- Carries a servomotor's rotor, brake hub and encoder, and drives the machine.
- Datum: mounting face at z = 0, z rearward.
- Output: 16 h6, from z = -35, usable for 30 mm; key 5 x 5 x 25 centred at z = -20.5; M5 thread 12 deep in the end.
- Lip seal for 17 mm, z = -3 to 4, pushed on from the output end.
- Bearing 6203 (bore 17), z = 8 to 20, from the front.
- Rotor iron and its end rings, bore 20, z = 21.5 to 94.5, from the rear.
- Brake hub, bore 17, z = 97 to 109.5, with a 5 x 5 x 10 key.
- Bearing 6201 (bore 12), z = 134.5 to 144.5.
- Encoder's shim, bore 12.1, behind that bearing: 0.3 thick as drawn, chosen from 0.1 to 0.6.
- Encoder hub: bore 8, from z = 146.1 to 151.2, held by a central M3 screw.
- Loads: 11.6 N m peak; 390 N across at the output key; 200 N along; 3000 rpm.
- 20,000 needed yearly.

Everything behind the front bearing goes on from the rear, so the diameters fall that way: 20.04 for the rotor, 17.02 for the brake hub, a 16 mm neck, 12.01 for the bearing and 7.98 for the encoder. A 23 mm collar at z = 20 to 21.5 is the stop for the front bearing on one side and the rotor on the other.

I turn it from C45 bar, and grind the journals between centres. The output end's countersink is 90 degrees, so it needs a 90 degree centre; a 60 degree one would bear on the thread's edge. The rotor's seat is knurled. The seal's track is induction-hardened, because the lip runs on it all the time. Ahead of it, a 1.5 mm cone from 16 to 17 mm leads the lip on. The front bearing has to pass over the track too. At the bearing seat's 17.01 mm it would be pressed over with 0.01 mm of interference and could score the track lengthwise, and oil leaks along such marks. So I grind the track to 16.97 mm, from the cone to z = 7, and the bearing slides over it with 0.03 mm of play. A second cone, 0.5 mm long, then leads the bearing onto its seat.

The output keyway is 3 mm deep and leaves a 13 mm core, where 11.6 N m makes 27 MPa of shear. At the front bearing's face, 390 N at 28.5 mm bends the 17 mm section to 23 MPa. Both are low for C45.

The model, in OpenSCAD:

```openscad
// Shaft.

$fn = 96;
eps = 0.01;

SHAFT_D = 16;  // 16 h6; the step leads the seal on
SHAFT_OUT = 35;
SHAFT_STEP = -5;
STEP_L = 1.5;
TRACK_D = 16.97;  // the seal's track; the front bearing slides over it, and the cone leads it onto its seat
TRACK_END = 7;
TRACK_CONE = 0.5;
SHAFT_TAP = 5;
SHAFT_TAP_L = 12;
SHAFT_CSK = 9.5;
KEY_W = 5;  // DIN 6885 A
KEYWAY_T = 3;
KEY_L = 25;
KEY_Z = -20.5;
FRONT_BORE = 17;  // bearing 6203, floating
FRONT_W = 12;
FRONT_Z = 8;
REAR_BORE = 12;  // bearing 6201, fixed
REAR_W = 10;
REAR_Z = 134.5;
SEAT_FIT = 0.01;  // k5
COLLAR_D = 23;
CORE_D = 20;  // the rotor iron is pressed on a knurl
CORE_FIT = 0.04;
NECK_D = 16;
STUB_D = 8;
STUB_END = 150.5;
STACK_Z = 23;
BALANCE_T = 1.5;
COLLAR_END = STACK_Z - BALANCE_T;
HUB_BORE = 17;
HUB_FIT = 0.02;
HUB_Z = 97;
HUB_L = 12.5;
HUB_KEY = 10;
RETAINER_Z = REAR_Z + REAR_W;
PITCH = [[3, 0.5], [5, 0.8]];
TAP_DRILL = [[3, 2.5], [5, 4.2]];

STUB_TAP = 3;
STUB_TAP_L = 9;
HUB_END = HUB_Z + HUB_L;
HUB_KEY_Z = HUB_Z + HUB_L / 2;
FRONT_END = FRONT_Z + FRONT_W;
STUB_Z = RETAINER_Z + 1;  // the rear journal also carries the encoder's shim
STUB_CSK = 4.6;  // 60 degree centre

function drill_depth(d, depth) = depth + 1.75 * lookup(d, PITCH);

// A blind tapped hole with a countersink, that runs from z = 0 toward -z.
module tapped(d, depth, csk, angle) {
    core = lookup(d, TAP_DRILL) / 2;
    deep = drill_depth(d, depth);
    flare = tan(angle / 2);
    rotate_extrude()
        polygon([
            [0, eps], [csk / 2 + eps * flare, eps],
            [d / 2, -(csk - d) / 2 / flare], [d / 2, -depth],
            [core, -depth], [core, -deep], [0, -deep - core / tan(70)]
        ]);
}

// A round-ended keyway along the shaft, with its floor at height y.
module keyway(y, z, length) {
    translate([0, y + KEY_W, z])
        rotate([90, 0, 0])
            linear_extrude(KEY_W)
                hull()
                    for (s = [-1, 1])
                        translate([0, s * (length - KEY_W) / 2])
                            circle(d = KEY_W);
}

// Radius and z from the output end to the encoder end, closed along the axis.
module shaft_profile() {
    output = (SHAFT_D - 0.005) / 2;
    track = TRACK_D / 2;
    front = (FRONT_BORE + SEAT_FIT) / 2;
    hub = (HUB_BORE + HUB_FIT) / 2;
    rear = (REAR_BORE + SEAT_FIT) / 2;
    stub = (STUB_D - 0.02) / 2;
    collar = COLLAR_D / 2;
    core = (CORE_D + CORE_FIT) / 2;
    neck = NECK_D / 2;
    polygon([
        [0, -SHAFT_OUT],
        [output - 0.6, -SHAFT_OUT], [output, -SHAFT_OUT + 0.6], [output, SHAFT_STEP],
        [track, SHAFT_STEP + STEP_L], [track, TRACK_END],
        [front, TRACK_END + TRACK_CONE], [front, FRONT_END],
        [collar - 0.3, FRONT_END], [collar, FRONT_END + 0.3], [collar, COLLAR_END],
        [core, COLLAR_END], [core, HUB_Z - 1], [core - 0.4, HUB_Z],
        [hub, HUB_Z], [hub, HUB_END - 1],
        [neck, HUB_END], [neck, REAR_Z - 0.3], [neck - 0.3, REAR_Z],
        [rear, REAR_Z], [rear, STUB_Z - 0.5], [rear - 0.5, STUB_Z],
        [stub, STUB_Z], [stub, STUB_END - 0.4], [stub - 0.4, STUB_END],
        [0, STUB_END]
    ]);
}

difference() {
    rotate_extrude() shaft_profile();

    translate([0, 0, -SHAFT_OUT])
        mirror([0, 0, 1])
            tapped(SHAFT_TAP, SHAFT_TAP_L, SHAFT_CSK, 90);
    translate([0, 0, STUB_END])
        tapped(STUB_TAP, STUB_TAP_L, STUB_CSK, 60);

    keyway(SHAFT_D / 2 - KEYWAY_T, KEY_Z, KEY_L);
    keyway(HUB_BORE / 2 - KEYWAY_T, HUB_KEY_Z, HUB_KEY);
}
```
